A hydraulic motor drives a flail rotor by belts. It has to slide on the mower's side wall so that the belts can be tightened.

Datum: the motor's axis at mid-travel; u forward, v up.

- Travel: 20 mm each way along u, against the wall's flat inner face.
- Motor: pilot 60 mm, flange 90 × 90 mm, four M8 threads on a 72 mm square. It stands on the inner side, and its shaft goes out through the wall.
- The wall has M10 threads at (-34, 62), (28, 62) and (-55, -62). The screw flanges are 22 mm across. They must be reachable with the belts on.
- A 12 mm thick jack lug joins this part's inner face at u = -44 to -32, v = -103 to -79.
- Fixed cross tube: u 11 to 71, v -107 to -67. Hood wall at u = 71, leaning forward above v = 20.
- Belt pull about 1.3 kN; 150 a year.

The outer face slides on the wall, so nothing may stand out of it. The motor's M8 screws are therefore countersunk. Their 18 mm heads go 4.5 mm deep, and 8 mm plate leaves 3.5 mm under them.

Three slots, 11 mm wide with 40 mm between end centres, give the travel. They lie 62 mm above and below the axis. A 22 mm screw flange then clears the motor's flange by 62 - 45 - 11 = 6 mm, and a spanner reaches it from inside the wall.

The outline avoids its neighbours at both ends of travel. Beside the motor it ends at u = 46, so it stops 5 mm short of the hood wall when fully forward. Low down it is only a tongue for the jack lug, which ends at u = -19 and passes 10 mm behind the cross tube.

S355 is laser-cut, then drilled and countersunk. The countersinks at the front and lower edges leave a rim of only 1 mm.

CAD program (CadQuery, mm):

```python
"""Motor plate."""

import cadquery as cq

LUG = 8
CLEAR = {3: 3.4, 4: 4.5, 5: 5.5, 6: 6.6, 8: 9, 10: 11, 12: 13.5, 16: 17.5}  # clearance holes
DRIVE_AT = (1459, 215)
DRIVE_BOLTS = 72
BELT_TRAVEL = 20
SLIDE_SCREWS = [(1425, 277), (1487, 277), (1404, 153)]


def about(origin, points):
    """Points measured from origin."""
    return [(p[0] - origin[0], p[1] - origin[1]) for p in points]


def outline(corners, height):
    """A plate through corners (u, v, radius)."""
    body = cq.Workplane("XY").polyline([(u, v) for u, v, r in corners]).close().extrude(height)
    for u, v, r in corners:
        body = body.edges(cq.selectors.NearestToPointSelector((u, v, height / 2))).fillet(r)
    return body


COUNTERSINK = 18  # for M8, ISO 10642


def make_motor_plate():
    """Along z from the motor's flange. Its screws stand in the open behind the hood, and are tightened with the belt on."""
    corners = [(46, -46, 5), (46, 38, 10), (63, 50, 6), (63, 77, 8), (-70, 77, 10), (-70, -30, 20), (-90, -47, 8), (-90, -76, 8), (-56, -108, 8), (-19, -108, 6), (-19, -46, 6)]
    return (
        outline(corners, LUG)
        .faces(">Z")
        .workplane(origin=(0, 0, 0))
        .hole(60.3)
        .pushPoints(about(DRIVE_AT, SLIDE_SCREWS))
        .slot2D(2 * BELT_TRAVEL + CLEAR[10], CLEAR[10])
        .cutThruAll()
        .rarray(DRIVE_BOLTS, DRIVE_BOLTS, 2, 2)
        .cskHole(CLEAR[8], COUNTERSINK, 90)
    )


result = make_motor_plate()
```
